Control flaps on a small aircraft turn through up to 25 degrees each way on nylon journals of 16 mm diameter and 6.35 mm length, with a 19 mm flange. Design the plate that holds such a journal behind a thin aluminium rib, 1.5 to 2.3 mm thick. Measured from the hinge axis, the rib has a 20 mm hole on the axis, which the flange passes through, and two holes for M4 x 8 screws at 22 and 38 mm ahead. The screws enter from the rib's far side, where no nut can be reached behind the plate. The wing's skin lies 15.6 mm below the axis and 15.9 mm above it, and the upper skin closes in at 11.5 degrees toward the rear. The journal brings at most 100 N. Nine per aircraft make 90 a year.

With no access for nuts, the plate must hold the threads itself. A 6.35 mm plate of 6061-T6 gives the M4 screws about 5.7 mm of thread through the thicker rib, and it matches the journal's length. Bearing pressure is only 100 / (16 x 6.35) = 1 MPa, so nylon can run dry in it.

The plate is 26 mm wide. That covers the rib's 20 mm hole with 3 mm to spare on each side, so the journal's flange has a face to run against. It also leaves 4.8 mm of metal around the 16.3 mm bore. Behind the axis it ends after 13 mm, where the sloping skin leaves just over 13 mm of height, and 8 mm corners keep it clear. Ahead it runs 45 mm, to take in both screws.

It is flat, so it is laser-cut and then tapped.

CAD program (CadQuery, mm):

```python
"""Pivot plate."""

import cadquery as cq

SERVO, SERVO_NOSE, SERVO_SCREWS = (110, 26, 38), 12, (-22, -38)
PIVOT_T = 6.35
JOURNAL_D = 16

left, right = SERVO_SCREWS[1] - 7, SERVO_NOSE + 1
thickness = PIVOT_T
radius = 8

result = (
    cq.Workplane("XY")
    .center((left + right) / 2, 0)
    .rect(right - left, SERVO[1])
    .extrude(thickness)
    .edges("|Z")
    .fillet(radius)
    .faces(">Z")
    .workplane(origin=(0, 0, 0))
    .hole(JOURNAL_D + 0.3)
    .faces(">Z")
    .workplane(origin=(0, 0, 0))
    .pushPoints([(u, 0) for u in SERVO_SCREWS])
    .hole(4)
)
```
